Keep dirt and weld spatter out of a measuring hole on a body-shop fixture. The cover comes off by hand for each check, with gloves on, and must not fall out when the fixture is knocked or hangs face down.
- Datum: the top face of a steel boss, 24 mm in diameter and 30 mm high.
- In its middle is a hardened bore of 8 mm, 12 mm deep, which widens to 9.5 mm over its first 2 mm. The bore must not be scratched. Below it the hole is 12 mm wide and runs on for 18 mm to the boss's closed foot, which leaves room for the air that a cap shuts in.
- It should be easy to see against a painted frame.
- Twenty a year.

Acetal can't scratch a hardened bore, and white rod shows up on the paint. At twenty a year I turn it from bar; a mould would never pay.

The head is 36 mm across and 14 mm high, so it overlaps the boss by 6 mm all round. A gloved hand can get behind that rim and pull. The top edge has a 3 mm chamfer.

The stem is 7.9 mm in diameter and 10 mm long, and stops 2 mm short of the bore's end. A groove for a bought rubber ring is centred 6 mm below the head, well past the bore's widened mouth. Its floor is 5.6 mm in diameter, which leaves 1.2 mm for a ring 1.5 mm thick. That squeeze of a fifth holds the cap by friction. The stem's tip is chamfered to find the hole.

The part in CadQuery (millimetres):

```python
"""Datum cap. An O-ring on its stem, squeezed by a fifth, keeps it in the bush."""

import cadquery as cq

DATUM_BUSH = (8, 12, 12)
DATUM_CAP = (36, 14)
CAP_RING = (5.5, 1.5, -6)


radius, height, stem = DATUM_CAP[0] / 2, DATUM_CAP[1], DATUM_BUSH[0] / 2 - 0.05
root, z = DATUM_BUSH[0] / 2 - 0.8 * CAP_RING[1], CAP_RING[2]
part = (
    cq.Workplane("XZ")
    .polyline([(0, -10), (stem - 0.6, -10), (stem, -9), (stem, z - 1), (root, z - 1), (root, z + 1), (stem, z + 1), (stem, 0),
               (radius, 0), (radius, height - 3), (radius - 3, height), (0, height)])
    .close()
    .revolve(360, (0, 0, 0), (0, 1, 0))
)

result = part
```
